Between an insulating block and the earthed steel channel of a 1500 V fuse base, a flat barrier must close two 14 mm pockets that hold live screw heads. Measured from the block's centre, with x towards the cable, the pockets lie at x = -7 and 9 mm on the centreline; M5 screws pass at (0, ±16) and 8 mm spigots at (-12, ±14.5), the block's underside is 39.5 x 49.5 mm, and the channel below is flat over a width of 47.5 mm and ends at x = 16.5. The pocket wall already gives 20 mm of surface path and 25 mm is needed to any earthed metal; the screws clamp with 5 kN in all, the barrier must be flame retardant, and 60,000 are needed a year.

The barrier has to add at least 5 mm of surface path on every side of the pockets. I cut it from 2 mm flame-retardant polycarbonate sheet on a steel-rule die, since it is flat and needs only an outline and four holes.

The main area is 36 x 47 mm, which stays on the channel's flat. The critical place is the outer pocket: its edge lies at x = 16, only 0.5 mm from the channel's end. A flush edge would add just 0.5 + 2 = 2.5 mm. A tab 22 mm wide therefore runs 3 mm past the channel, under the block, and raises this to about 8 mm.

The spigot holes are 8.5 mm, so that the pad never locates the block. From the inner pocket to such a hole is 4.1 mm, and the sheet's thickness adds 2. That makes 26 mm in total, the shortest path through the pad.

CAD program (build123d, mm):

```python
"""Pad."""

from build123d import *

BLOCK_PITCH = 172
CHANNEL_L = 205
PAD_L, PAD_W, PAD_T, PAD_R = 36, 47, 2, 0.5
PAD_TAB_L, PAD_TAB_W = 3, 22  # under the block's overhang, for the creepage from the outer screw
PAD_HOLE_D = 8.5  # round the block's spigots
SPIGOT_X = -12
SPIGOT_PITCH = 29
CLEARANCE_D = 5.5
BLOCK_SCREW_PITCH = 32
PAD_X = (CHANNEL_L - PAD_L - BLOCK_PITCH) / 2  # flush with the channel's end
SPIGOTS = [(SPIGOT_X, side * SPIGOT_PITCH / 2) for side in (-1, 1)]


def pad_corners():
    inner, outer = PAD_X - PAD_L / 2, PAD_X + PAD_L / 2
    half = [(inner, PAD_W / 2), (outer, PAD_W / 2), (outer, PAD_TAB_W / 2), (outer + PAD_TAB_L, PAD_TAB_W / 2)]
    return [(x, -y) for x, y in half] + half[::-1]


with BuildPart() as pad:
    with BuildSketch() as outline:
        Polygon(*pad_corners(), align=None)
        fillet(outline.vertices(), PAD_R)
        with GridLocations(0, BLOCK_SCREW_PITCH, 1, 2):
            Circle(CLEARANCE_D / 2, mode=Mode.SUBTRACT)
        with Locations(*SPIGOTS):
            Circle(PAD_HOLE_D / 2, mode=Mode.SUBTRACT)
    extrude(amount=PAD_T)

result = pad.part
```
